This gear takes a motor pinion's drive to the hollow input sleeve of a robot joint's reducer. Distances z run along the joint axis from the reducer's mounting face.

- Input sleeve: ends at z = 80, 99.94 mm outside, with six M6 threads on an 82 mm circle.
- Pinion: 28 teeth, module 1.5, 20°, 105 mm from the axis, teeth from z = 76 to 95. Reduction 4:1.
- A fixed cable tube, 60 mm across, passes through the middle.
- Room: from z = 72 to 97, within 100 mm of the axis.
- Torque 32 N m steady, 83 N m at peak; 980 rpm.
- Greased, closed case. Teeth can't be ground after hardening.
- 400 a year.

A 4:1 ratio against 28 teeth gives 112 teeth, and module 1.5 puts the centres at 105 mm. The teeth are 17 mm wide, 1 mm inside the pinion's at each end, so small axial errors cost no contact. At peak the tooth force is 83 / 0.084 = 990 N.

The gear centres itself on the sleeve with a 100 mm pilot, 3 mm deep, and six M6 screws clamp it. Its web is 7 mm thick there. The screw heads end at z = 93, inside the recessed rim and clear of the case. A 64 mm bore leaves 2 mm round the cable tube.

I turn and hob it from 16MnCr5 and case-harden the teeth. Each tooth is cut 0.1 mm thin, as hardening moves the flanks and nothing corrects them later. Only the pilot is ground, so that the gear runs true.

CAD program (build123d, mm):

```python
"""Elbow centre gear."""

import math
from typing import NamedTuple
from build123d import *

PITCH = {3: 0.5, 4: 0.7, 5: 0.8, 6: 1, 8: 1.25, 10: 1.5, 12: 1.75, 16: 2, 20: 2.5}
CLEAR = {3: 3.4, 4: 4.5, 5: 5.5, 6: 6.6, 8: 9, 10: 11, 12: 13.5, 16: 17.5, 20: 24}


class Holes(NamedTuple):
    """Like holes that go into a face. kind: drill, tap, ream, or flat for a spot face or counterbore. lead: a chamfer at the mouth."""
    on: Plane
    at: list
    d: float
    depth: float
    kind: str = "drill"
    fine: float = 0
    lead: float = 0

    @property
    def pitch(self):
        return self.fine or PITCH[self.d]


class Motor(NamedTuple):
    square: float
    flange: float
    spigot: float
    circle: float
    screw: int
    stator: float
    brake: float
    encoder: float
    cap: float
    shaft: float
    reach: float
    key: tuple  # DIN 6885: width, and height over the shaft
    end_screw: int


class Drive(NamedTuple):
    """A hollow cycloidal reducer with its spur stage. z runs from the carrier's face toward the motor, which lies toward +x."""
    carrier_r: float
    case_r: float
    flange_r: float
    flange: tuple
    length: float
    case_screws: tuple  # radius, count, size
    carrier_screws: tuple
    dowel: float
    tube_r: float
    sleeve_r: float
    module: float
    teeth: tuple
    gear: tuple
    deck: float
    wall: float
    seal: tuple
    ratio: float
    motor: Motor

    @property
    def offset(self):
        return self.module * sum(self.teeth) / 2


def polar(r, angle):
    return r * math.cos(math.radians(angle)), r * math.sin(math.radians(angle))


def circle_of(r, count, start=None, about=(0, 0)):
    """Evenly spaced places, which straddle the x axis unless a start angle is given."""
    first = 180 / count if start is None else start
    return [tuple(c + p for c, p in zip(about, polar(r, first + 360 * k / count))) for k in range(count)]


def top(z):
    return Plane.XY.offset(z)


MID_MOTOR = Motor(130, 12, 110, 145, 8, stator=120, brake=35, encoder=35, cap=84, shaft=22, reach=25, key=(6, 2.5), end_screw=6)
SMALL = Drive(88, 100, 125, flange=(26, 48), length=72, case_screws=(114, 12, 10), carrier_screws=(66, 8, 12), dowel=10, tube_r=30, sleeve_r=50,
              module=1.5, teeth=(112, 28), gear=(77, 94), deck=112, wall=15, seal=(60, 75, 8), ratio=36.75, motor=MID_MOTOR)  # J3
BACKLASH, DRIVE_BACKLASH = 0.06, 0.1  # off each tooth's thickness as it is cut; this gear takes the second


def profile(*corners):
    """Half section to revolve about z, from corners (radius, z) or (radius, z, chamfer)."""
    points = []
    for before, here, after in zip(corners[-1:] + corners[:-1], corners, corners[1:] + corners[:1]):
        spot = Vector(here[:2])
        points += [spot + (Vector(other[:2]) - spot).normalized() * here[2] for other in (before, after)] if len(here) > 2 else [spot]
    return Plane.XZ * Face(Wire.make_polygon(points))


def turned(section, at=Location()):
    return at * Solid.revolve(section, 360, Axis.Z)


def core_size(holes):
    """The drill that goes before a tap or a reamer."""
    if holes.kind == "tap":
        return round(holes.d - holes.pitch + 0.01, 1)
    return round(holes.d - (0.5 if holes.d > 13 else 0.2) * (holes.kind == "ream"), 1)


def run_on(holes):
    """How far that drill goes past the thread or the reamed seat."""
    return 2 * holes.pitch if holes.kind == "tap" else 0.5 * (holes.kind == "ream")


def drill(*tables):
    """Cuts holes into the piece being built."""
    for holes in tables:
        r, depth = holes.d / 2, holes.depth
        corners = [(0, 0), *[(r + holes.lead, 0)] * bool(holes.lead), (r, -holes.lead), (r, -depth)]
        if holes.kind in ("tap", "ream"):
            r, more = core_size(holes) / 2, run_on(holes)
            corners, depth = corners + [(r, -depth), (r, -depth - more)], depth + more
        cutter = turned(profile(*corners, (0, -depth - 0.6 * r * (holes.kind != "flat"))))
        add([holes.on * Pos(*spot) * cutter for spot in holes.at], mode=Mode.SUBTRACT)


def half_tooth(module, teeth, r, backlash=BACKLASH):
    """Half the angle that a 20 degree involute tooth spans at radius r."""
    pitch_r = module * teeth / 2
    involute = lambda radius: math.tan(a := math.acos(min(1, pitch_r * math.cos(math.radians(20)) / radius))) - a
    return math.degrees((math.pi * module / 2 - backlash) / 2 / pitch_r + involute(pitch_r) - involute(r))


def tip_r(module, teeth):
    return module * (teeth / 2 + 1)


def cut_teeth(module, teeth, z0, z1, backlash=BACKLASH):
    root, tip = module * (teeth / 2 - 1.25), tip_r(module, teeth) + 0.05
    foot = max(root, module * teeth / 2 * math.cos(math.radians(20)))
    edges = []
    for k in range(teeth):
        middle, following = 360 * k / teeth, 360 * (k + 1) / teeth
        flank = lambda r, side, about=middle: polar(r, about + side * half_tooth(module, teeth, r, backlash))
        for side in (-1, 1):
            edges.append(Edge.make_three_point_arc(*(flank(r, side) for r in (foot, (foot + tip) / 2, tip))))
            edges += [Edge.make_line(flank(root, side), flank(foot, side))] if foot > root else []
        edges += [Edge.make_line(flank(tip, -1), flank(tip, 1)), Edge.make_line(flank(root, 1), flank(root, -1, following))]
    extrude(top(z0) * Face(Wire.make_circle(tip + 1), [Wire(edges)]), z1 - z0, (0, 0, 1), mode=Mode.SUBTRACT)


def sleeve_screws(drive):
    return circle_of(drive.sleeve_r - 9, 6)


def centre_gear_holes(drive):
    return [Holes(top(drive.gear[0] + 10), sleeve_screws(drive), CLEAR[6], 7)]


drive = SMALL

(z0, z1), r = drive.gear, tip_r(drive.module, drive.teeth[0])
with BuildPart() as gear:
    revolve(profile((drive.tube_r + 2, z0 + 3), (drive.sleeve_r, z0 + 3), (drive.sleeve_r, z0, 0.5), (r, z0), (r, z1), (r - 14, z1, 0.5), (r - 14, z0 + 10, 2), (drive.tube_r + 2, z0 + 10)))
    cut_teeth(drive.module, drive.teeth[0], z0, z1, DRIVE_BACKLASH)
    drill(*centre_gear_holes(drive))

result = gear.part
```
